At the upper end of each track on a stair-climbing hand truck, a toothed rubber belt turns round this free-running wheel. The belt is 50 mm wide and runs with its tooth tips on a circle of about 63 mm. Side plates stand 57.15 mm apart, and the wheel turns between them on two sealed 6001 bearings (12 x 28 x 8 mm), whose outer faces lie 6 mm inside the plates. The belt's two runs pull with up to 2 kN together at 58 rpm, and side forces on the stair try to push the belt off. Grit and rain get in. Demand is 800 a year.

The belt's teeth need no matching gaps here: they can ride on their tips on a plain 63 mm drum. That makes the wheel a simple turned part. Acetal suits it, being light, free of rust and kind to the belt. A bearing seat sees about 1,000 / (28 x 8) = 4.5 MPa, which it bears easily.

Flanges of 73 mm keep the belt on. They stand 52.2 mm apart, so the belt has 1.1 mm at each side, and their rims flare outward by 0.6 mm so that an edge slides back instead of climbing. Over the flanges the wheel is 55.4 mm wide and clears each side plate by 0.9 mm.

The bearing seats are bored 27.9 mm, a firm press in plastic, and 13.1 mm deep, so that the bearings sit inside the rim. Between them the bore narrows to 23 mm, which leaves a shoulder for each outer ring.

The part in CadQuery (millimetres):

```python
"""Idler."""

import cadquery as cq

LEAD_IN = 0.5
BEARING = {6001: (12, 28, 8, 17.1), 6003: (17, 35, 10, 22.8), 6004: (20, 42, 12, 27), 6807: (35, 47, 7, 38.6)}  # bore, outside, width, over the inner ring
SEAT = {6001: 27.9, 6003: 35.02, 6004: 41.97, 6807: 47.02}  # 6001 pressed in acetal, 6004 N7; the others H7, so that they slide out with their shaft
CORE_WIDE = 57.15
BELT_ROOM, FLANGE_D, FLANGE_T, FLARE = 52.2, 73, 1.6, (3.5, 0.6)  # pulleys and idlers guide the belt between flanges, flared so high and so deep
IDLER_D, IDLER_WIDE, IDLER_BORE = 63, BELT_ROOM + 2 * FLANGE_T, 23
SPACER_T = 6
IDLER_BEARING_Y = CORE_WIDE / 2 - SPACER_T - BEARING[6001][2]


def flared_flange():
    """A belt's flange, whose face toward the belt is on z = 0."""
    r = FLANGE_D / 2
    return (
        cq.Workplane("XZ")
        .polyline([(0, 0), (r - FLARE[0], 0), (r, FLARE[1]), (r, FLANGE_T), (0, FLANGE_T)])
        .close()
        .revolve(360, (0, 0, 0), (0, 1, 0))
    )


seat = SEAT[6001]
flange = flared_flange().translate((0, 0, BELT_ROOM / 2))
idler = (
    cq.Workplane("XY")
    .circle(IDLER_D / 2)
    .extrude(BELT_ROOM / 2, both=True)
    .union(flange)
    .union(flange.mirror("XY"))
)
for end in (">Z", "<Z"):
    idler = (
        idler.faces(end)
        .workplane(origin=(0, 0, 0))
        .cboreHole(IDLER_BORE, seat, IDLER_WIDE / 2 - IDLER_BEARING_Y, IDLER_WIDE / 2)
    )
idler = idler.faces("<Z or >Z").edges(cq.selectors.RadiusNthSelector(0)).chamfer(LEAD_IN)

result = idler
```
